Design the piston of a small double-acting air cylinder that raises and lowers a wafer lifter, for 2.5 million lifts at up to 5 bar. The bore is 20 H8, hard anodised and greased, and the piston must never touch it with bare metal. Rubber stop rings, 18 mm outside and 11 mm inside, lie at both ends with 31 mm between their faces, and the travel is 16 mm. The rod comes from above: 7.97 mm across, with a shoulder and an M5 stud 6.5 mm long. A standard 16 x 2 O-ring and a split PTFE band, 4 mm wide and 1.5 mm thick, are in stock. Yearly need: 300.

With 31 mm between the stop rings and 16 mm of travel, the piston may be 15 mm long at most. It is 14, so the lower ring is only reached if the normal stop is backed out.

It is turned from 6061, with outside, grooves, rod recess and thread in one chucking, so they share one axis. The body is 19.7 mm, 0.15 mm clear of the bore. The band sits on 16.94 mm and so measures 19.94 mm. It touches first and keeps the metal away.

The O-ring's groove is 16.5 mm across, which leaves 1.75 mm for a 2 mm cord. That squeeze of 12% is light enough for a sliding air seal.

A recess 8 mm wide and 1.5 mm deep centres the rod above a blind M5 thread, so no air leaks through the joint. Two 2.5 mm holes in the lower face take a pin spanner.

The model, in build123d:

```python
"""Piston."""

import math
from build123d import *

PITCH = {2: 0.4, 2.5: 0.45, 3: 0.5, 4: 0.7, 5: 0.8, 6: 1}
LEAD = 0.3  # lead-in at bores and shaft ends
TOMMY_D = 2.5  # holes for a tommy bar or pin spanner


def groove(rim, root, start, width):
    return [(rim, start), (root, start), (root, start + width), (rim, start + width)]


ROD_D = 8
PISTON_D, PISTON_L, PISTON_PILOT, PISTON_TAP, PISTON_HOLE_R, PISTON_HOLE_H = 19.7, 14, 1.5, 7.7, 6, 4
BAND_D = 16.94
BAND_W = 4.15
BAND_H = 2
PISTON_SEAL_D, PISTON_SEAL_W, PISTON_SEAL_H = 16.5, 2.65, 8.5  # 12% of squeeze, for a sliding air seal
PISTON = [(0, 0), (PISTON_D, 0, LEAD), *groove(PISTON_D, BAND_D, BAND_H, BAND_W), *groove(PISTON_D, PISTON_SEAL_D, PISTON_SEAL_H, PISTON_SEAL_W),
          (PISTON_D, PISTON_L, LEAD), (ROD_D, PISTON_L, LEAD), (ROD_D, PISTON_L - PISTON_PILOT), (0, PISTON_L - PISTON_PILOT)]
FLIP = Rot(180, 0, 0)


def chamfered(profile):
    """The profile as (radius, z) points, with its chamfers cut."""
    corners = [Vector(p[0] / 2, p[1]) for p in profile]
    points = []
    for k, (corner, p) in enumerate(zip(corners, profile)):
        size = p[2] if len(p) > 2 else 0
        sides = (corners[k - 1], corners[(k + 1) % len(corners)])
        points += [corner + (side - corner).normalized() * size for side in sides] if size else [corner]
    points = [(round(p.X, 4), round(p.Y, 4)) for p in points]
    return [p for k, p in enumerate(points) if p != points[k - 1]]


def half_section(profile):
    with BuildSketch(Plane.XZ) as section:
        with BuildLine():
            Polyline(*chamfered(profile), close=True)
        make_face()
    return section.sketch


def turned(profile):
    with BuildPart() as piece:
        revolve(half_section(profile), Axis.Z)
    return piece.part


def point_of(d):
    """Length of a 118 degree drill's point."""
    return d / 2 / math.tan(math.radians(59))


def drilled(d, depth, lead=0):
    """A drilled hole down from z = 0, with its point and a lead-in."""
    mouth = [(d + 2 * lead, 0), (d, -lead)] if lead else [(d, 0)]
    return turned([(0, 0), *mouth, (d, -depth), (0, -depth - point_of(d))])


def tapped(m, depth):
    """A blind thread down from z = 0; the drill goes three pitches further."""
    core, floor = m - PITCH[m], depth + 3 * PITCH[m]
    return turned([(0, 0), (m, 0), (m, -depth), (core, -depth), (core, -floor), (0, -floor - point_of(core))])


def on_face(points, z, under=False):
    """Places on the face at z, which looks down if under."""
    return [Pos(x, y, z) * (FLIP if under else Pos()) for x, y in points]


with BuildPart() as piston:
    revolve(half_section(PISTON), Axis.Z)
    with Locations((0, 0, PISTON_L - PISTON_PILOT)):
        add(tapped(5, PISTON_TAP), mode=Mode.SUBTRACT)
    with Locations(*on_face([(-PISTON_HOLE_R, 0), (PISTON_HOLE_R, 0)], 0, under=True)):
        add(drilled(TOMMY_D, PISTON_HOLE_H), mode=Mode.SUBTRACT)

result = piston.part
```
